- Centres a small servo motor in a robot arm and carries its front bearing and shaft seal.
- Datum: motor flange face, z = 0, positive toward the arm.
- Arm: bore 46 H7 from z = 0, sealed by an O-ring 43.5 × 1.5. Nothing may pass z = 10.
- Aluminium housing: 34 mm bore, z = 0 to −9.5. There is free room inside that diameter down to z = −13.
- Bearing 28 mm outside, 8 wide, z = 0 to −8, kept in by a DIN 472 ring 28 × 1.2.
- A 12 mm shaft turns inside. Its retaining ring lies at z = 0 to 1, is fitted from the arm's side, and needs 19 mm to pass.
- Shaft seal 12 × 20 × 4, in front of that ring.
- Bearing load: 93 N across; 82 N toward the arm or 34 N away from it.
- Grease outside; the housing warms by 60 K.
- 20,000 a year.

Register, housing fit and bearing seat must share one axis, so all three are turned in one chucking. C45 steel grows like the bearing and keeps its seat.

The sleeve is 34.06 mm, a 0.06 mm press. When hot, the aluminium takes 34 × 11.5×10⁻⁶ × 60 = 0.023 mm of that, and 0.037 mm stays. A plain sleeve would have only that weaker press to hold it, so a straight knurl under the head, 3 mm long, helps. Its crests stand at 34.16 mm and bite 0.08 mm deep into the aluminium, of which the heat takes 0.012 mm. It is rolled before the finish turning, which trims the crests and leaves the seat true. The stiff head beside it limits how far it squeezes the seat; the first pilots pressed in are still to be gauged for that. The press also squeezes the seat, so it is turned to 28.02 mm.

The head is 45.98 mm and 6 mm high. Its groove has a 43.5 mm floor, which leaves 1.25 mm for the 1.5 mm cord, a squeeze of 17%. The groove's edges are broken by 0.2 mm so they do not cut the ring.

Inside, a 24 mm chamber lets the shaft's ring turn. The stop for the seal is 19.2 mm across, so that ring still passes. The 20 mm seal seat is 5.5 mm deep and ends in a slim collar at z = 9. An undercut at the sleeve's root lets the head seat flat.

The part in build123d (millimetres):

```python
"""Pilot."""

from build123d import *

STOCK = 0.5
LEAD_IN = 0.3
PILOT_D, PILOT_H, PILOT_CHAMFER = 46, 6, 0.7  # h7
COLLAR_D, COLLAR_H = 24, 9
GROOVE_D = 43.5
GROOVE_W = 2
GROOVE_Z = 3.4
GROOVE_CHAMFER = 0.2  # the groove's edges cut neither the O-ring nor a hand
SLEEVE_D, SLEEVE_L, SLEEVE_PRESS = 34, 11, 0.06
KNURL_D, KNURL_L, KNURL_TEETH, KNURL_CUT = 34.16, 3, 134, 0.4  # a straight knurl, 0.8 pitch, holds the pilot when the housing is hot
SEAT_CLOSING = 0.02  # the press fit closes the bearing's seat by so much
SEAL_D = 20
SEAL_Z = 3.5
SEAL_STOP_D = 19.2
RING_ROOM_D, RING_ROOM_H = 24, 2.5
BORE_RING_T, BORE_GROOVE_D, BORE_GROOVE_W = 1.2, 29.4, 1.3  # DIN 472
UNDERCUT_W, UNDERCUT_H = 1, 0.25  # where the sleeve meets the head
FRONT_BEARING = (12, 28, 8, 17.1)


def half_section(points):
    """A section for revolving about z, from (radius, height) pairs."""
    with BuildSketch(Plane.XZ) as section:
        Polygon(*points, align=None)
    return section.sketch


sleeve, head, collar = (SLEEVE_D + SLEEVE_PRESS) / 2, (PILOT_D - 0.02) / 2, COLLAR_D / 2
seat, seal, c = (FRONT_BEARING[1] + SEAT_CLOSING) / 2, SEAL_D / 2, LEAD_IN
knurl, knurl_end = KNURL_D / 2, -UNDERCUT_W - KNURL_L
with BuildPart() as pilot:
    revolve(half_section([
        (seat + STOCK, -SLEEVE_L), (sleeve - c, -SLEEVE_L), (sleeve, 1 - SLEEVE_L), (sleeve, knurl_end), (knurl, knurl_end + c), (knurl, 0), (head - c, 0), (head, c),
        (head, PILOT_H - PILOT_CHAMFER), (head - PILOT_CHAMFER, PILOT_H), (collar, PILOT_H), (collar, COLLAR_H - c), (collar - c, COLLAR_H),
        (seal + c, COLLAR_H), (seal, COLLAR_H - 0.8), (seal, SEAL_Z), (SEAL_STOP_D / 2, SEAL_Z), (SEAL_STOP_D / 2, RING_ROOM_H),
        (RING_ROOM_D / 2, RING_ROOM_H), (RING_ROOM_D / 2, 0), (seat, 0), (seat, STOCK - SLEEVE_L)]), Axis.Z)
    with BuildSketch(Plane.XZ):
        with Locations((GROOVE_D / 2, GROOVE_Z)):
            Rectangle(2, GROOVE_W, align=(Align.MIN, Align.CENTER))
        with Locations((sleeve - UNDERCUT_H, 0)):
            Rectangle(1, UNDERCUT_W, align=(Align.MIN, Align.MAX))
        with Locations((BORE_GROOVE_D / 2, -FRONT_BEARING[2] - BORE_RING_T)):
            Rectangle(2, BORE_GROOVE_W, align=(Align.MAX, Align.MIN))
    revolve(axis=Axis.Z, mode=Mode.SUBTRACT)
    rims = pilot.edges().filter_by(GeomType.CIRCLE).group_by(SortBy.RADIUS)[-1]
    chamfer(rims.sort_by(Axis.Z)[1:-1], GROOVE_CHAMFER)
    with BuildSketch(Plane.XY.offset(knurl_end - c)):  # the knurl's grooves run out past both its ends
        with PolarLocations(knurl, KNURL_TEETH):
            Rectangle(KNURL_CUT, KNURL_CUT, rotation=45)
    extrude(amount=KNURL_L + 2 * c, mode=Mode.SUBTRACT)

result = pilot.part
```
